A drum's height is set by sliding this tube in the lower post of its stand. It runs in a plastic bush with guide lands 16.3 mm across, where a screw-driven pad clamps it at any height. It needs 160 mm of travel, and 50 mm must stay below the top of the bush at the highest setting. At its upper end a cast fitting with a 15.8 mm bore covers 34 mm, and comes down onto the bush at the lowest setting. Two 3 mm pins, 19 and 25 mm below the tube's top, secure the fitting; the lower one goes right through. The upper one enters through one wall only, 45° anticlockwise from one end of the lower one, seen from above. Bending at the fitting reaches 42 N m. Users can take the tube out and see all of it. 20,000 a year.

The length adds up from the brief: 34 mm in the fitting, 161 mm of travel and 50 mm left below the top of the bush make 245 mm. The lands call for a 16 mm outside, with 0.3 mm of play.

I choose structural steel tube with a 1.2 mm wall, to keep a hand-carried stand light. At the fitting, 42,000 N mm over 176 mm³ is 238 MPa. If all of it reached the pin holes it would be about 320 MPa, still under the yield of 355, and the fitting has in fact taken part of the moment by then.

The tube is sawn, and its top is ground small enough to measure 15.82 mm once it is chromed, for a press fit. The lower end is ground to a 1.5 mm taper, so that it finds the bush when the stand is put together. It is chromed with both ends open, and the pin holes are drilled with the fitting in place.

The part in CadQuery (millimetres):

```python
"""Upper tube. Its top end at z = 0."""

import math

import cadquery as cq

TIGHT = 0.02
PIN_D = 3
UPPER_D = 16
UPPER_L, TUBE_WALL = 245, 1.2
UPPER_SEAT = 15.8
TUBE_LEAD = 0.4
SOCKET_DOWN = 33
SOCKET_DEPTH = 34
POST_PIN_Z, POST_STUD_Z, POST_STUD_TURN = -24, -18, -45
UPPER_SEAT_R = (UPPER_SEAT + TIGHT) / 2
UPPER_OUTLINE = [(UPPER_SEAT_R - TUBE_LEAD, -UPPER_L), (UPPER_D / 2, 1.5 - UPPER_L),
                 (UPPER_D / 2, -SOCKET_DEPTH - 0.5), (UPPER_SEAT_R, -SOCKET_DEPTH), (UPPER_SEAT_R, -1), (UPPER_SEAT_R - TUBE_LEAD, 0)]

tube = (
    cq.Workplane("XZ")
    .polyline([(0, -UPPER_L), *UPPER_OUTLINE, (0, 0)])
    .close()
    .revolve(360, (0, 0, 0), (0, 1, 0))
    .faces(">Z")
    .workplane(origin=(0, 0, 0))
    .hole(UPPER_D - 2 * TUBE_WALL)
)

socket_z = SOCKET_DOWN - SOCKET_DEPTH

pin_hole = (
    cq.Workplane("XZ", origin=(0, 0, socket_z + POST_PIN_Z))
    .circle(PIN_D / 2)
    .extrude(UPPER_D, both=True)
)

stud_turn = math.radians(POST_STUD_TURN)
stud_plane = cq.Plane(
    origin=(0, 0, socket_z + POST_STUD_Z),
    xDir=(0, 0, 1),
    normal=(math.cos(stud_turn), math.sin(stud_turn), 0),
)
stud_hole = cq.Workplane(stud_plane).circle(PIN_D / 2).extrude(UPPER_D)

result = tube.cut(pin_hole).cut(stud_hole)
```
